For a small indoor robot's drive wheel we need the tread, 43 mm in diameter and 100,000 a year. It goes on a plastic rim 35 mm across and 8.2 mm wide. The rim is a central flange, 1.6 mm thick, with 12 lugs on each side; the lugs are 3.6 mm wide, 3.3 mm high, and staggered by 15 degrees from one side to the other. Between them the rim drops to 25.8 mm diameter. The wheel carries 2.5 N and drives with up to 0.069 N m on smooth, dry floors. The robot's chassis starts 10 mm inboard of the rim's middle plane. Buyers may pull the wheel off by the tread, and it must stay on without glue.

Grip on smooth floors and a stretch fit both point to natural rubber. The tyre is 18.5 mm wide, which leaves 0.75 mm to the chassis.

Inside, a channel 8.3 mm wide takes the rim. Moulded at 34.2 mm, it stretches by 0.8 mm, and the tread grows by about 0.6 mm. Beads 5.1 mm wide reach in to 28.5 mm on both sides and stop it from being pulled off sideways; to go on, the opening stretches by 23%, which this rubber allows. Keys 3.4 mm wide stand between the lugs with at least 0.7 mm play on each side and take the torque, 0.069 / 0.0166 = 4 N.

Nineteen wavy grooves, 2.6 mm wide and 2.1 mm deep, leave 2.3 mm of rubber over the rim. The tyre is compression moulded in two halves that part round the tread's middle, where a thin web ties each groove's sides together. The channel needs a loose core, and the tyre is stretched off it.

CAD program (CadQuery, mm):

```python
"""Tyre. About its middle plane."""

import cadquery as cq

TYRE_D = 43
TYRE_W = 18.5
TYRE_OPENING = 28.5
SHOULDER_R = 3
SIDEWALL = 5.1  # each bead reaches in to the rim
GROOVES = 19
GROOVE_W = 2.6
GROOVE_DEPTH = 2.1
GROOVE_SWING = 1.6  # each groove is one wave across the tread
GROOVE_PHASE = 13.5  # degrees from +x, where a lug on the rim's +z side stands
TIE_T = 0.8  # a web crosses each groove at the mould's parting
TIE_DEPTH = 0.3  # under the tread
SEAM_W = 0.2  # the parting line round the tread
SEAM_H = 0.05
KEY_W = 3.4  # rubber keys between the rim's lugs
KEY_DEPTH = 1.8
TYRE_STRETCH = 0.8  # moulded this much under the rim's diameter
RIM_D = 35
FLANGE_T = 1.6
TEETH = 12

half = TYRE_W / 2

tyre = (
    cq.Workplane("XY")
    .circle(TYRE_D / 2)
    .circle(TYRE_OPENING / 2)
    .extrude(half, both=True)
    .edges(cq.selectors.RadiusNthSelector(0))
    .fillet(0.5)
    .edges(cq.selectors.RadiusNthSelector(-1))
    .fillet(SHOULDER_R)
)
channel = (
    cq.Workplane("XY")
    .circle((RIM_D - TYRE_STRETCH) / 2)
    .extrude(half - SIDEWALL, both=True)
    .edges("%CIRCLE")
    .fillet(1)
)
seam = (
    cq.Workplane("XY")
    .circle(TYRE_D / 2 + SEAM_H)
    .circle(TYRE_D / 2 - SEAM_H)
    .extrude(SEAM_W / 2, both=True)
)
tyre = tyre.cut(channel).union(seam)

for side, start in ((1, 180 / TEETH), (-1, 0)):
    keys = (
        cq.Workplane("XY")
        .workplane(offset=side * FLANGE_T / 2)
        .polarArray(RIM_D / 2, start, 360, TEETH)
        .rect(2 * KEY_DEPTH, KEY_W)
        .extrude(side * (half - SIDEWALL / 2 - FLANGE_T / 2))
        .edges("|Z")
        .fillet(0.5)
    )
    tyre = tyre.union(keys)

reach = half + 1
y = GROOVE_W / 2
groove = (
    cq.Workplane("YZ")
    .workplane(offset=TYRE_D / 2 - GROOVE_DEPTH)
    .moveTo(-y, reach)
    .lineTo(y, reach)
    .threePointArc((y + GROOVE_SWING, reach / 2), (y, 0))
    .threePointArc((y - GROOVE_SWING, -reach / 2), (y, -reach))
    .lineTo(-y, -reach)
    .threePointArc((-y - GROOVE_SWING, -reach / 2), (-y, 0))
    .threePointArc((-y + GROOVE_SWING, reach / 2), (-y, reach))
    .close()
    .extrude(GROOVE_DEPTH + 1)
)
for i in range(GROOVES):
    tyre = tyre.cut(groove.rotate((0, 0, 0), (0, 0, 1), GROOVE_PHASE + i * 360 / GROOVES))

tie = (
    cq.Workplane("XY")
    .circle(TYRE_D / 2 - TIE_DEPTH)
    .circle(TYRE_D / 2 - GROOVE_DEPTH - TIE_DEPTH)
    .extrude(TIE_T / 2, both=True)
)

result = tyre.union(tie)
```
